The machine room of a freezer is closed at the rear by a wire guard, but an upright gap stays open at each side of it. Mains leads hang behind one of them. Design a cover that keeps fingers out of this gap, if possible one part for both sides.

Sizes are from the cabinet's middle and from the floor. The guard ends at 260 mm. The side panel's rear flange covers 288 to 308 mm and has a 3.2 mm hole for a 4.2 mm tapping screw at 294 mm, 265 mm up. The base pan's rear flange covers 25 to 50 mm in height, with an M8 weld nut behind it at 277 mm, 35 mm up. Both flanges lie in one plane. The 1 mm back panel lies on the same plane and starts 285 mm up.

The cover sees room air and an occasional push by a hand or a broom. With two to a cabinet, that makes 6,000 a year.

Both flanges lie in one plane, so a flat strip can bridge them without a fold. Being flat, it also fits the other side when it is turned round, and one part serves both.

It is laser cut from 1 mm galvanised steel, which needs no paint against room air. Lying on the same plane as the 1 mm back panel, it ends flush with it.

The strip is 39 mm wide. It starts 1 mm beside the guard, too little for a finger, and laps the side panel's flange by 12 mm. It is 259.8 mm high, from the lower edge of the base pan's flange to 0.2 mm under the back panel.

One hole of 4.8 mm takes the tapping screw at the top, and one of 9 mm the M8 bolt at the bottom. Their play takes up the tolerances between the side panel and the pan. Two further holes of 4 mm lie between them.

The part in CadQuery (millimetres):

```python
"""Rear stay."""

import cadquery as cq

SHEET = 1
SEAM = 0.2  # between the strip and the back panel above it
CLEAR = 4.8
DEPTH = 712
SKIRT_Z = 25
DECK_Z = 285
STAY_X = (261, 300)

STAY_SCREWS = [(x, 265) for x in (-294, 294)]
STAY_BOLTS = [(x, 35) for x in (-277, 277)]

width = STAY_X[1] - STAY_X[0]
height = DECK_Z - SEAM - SKIRT_Z

stay = (
    cq.Workplane("XZ", origin=(0, DEPTH, 0))
    .moveTo(STAY_X[0] + width / 2, SKIRT_Z + height / 2)
    .rect(width, height)
    .extrude(SHEET)
    .edges("|Y")
    .fillet(1)
    .pushPoints(STAY_SCREWS)
    .circle(CLEAR / 2)
    .cutBlind(SHEET)
    .pushPoints(STAY_BOLTS)
    .circle(9 / 2)
    .cutBlind(SHEET)
    .pushPoints([(272, z) for z in (85, 235)])
    .circle(4 / 2)
    .cutBlind(SHEET)
)

result = stay
```
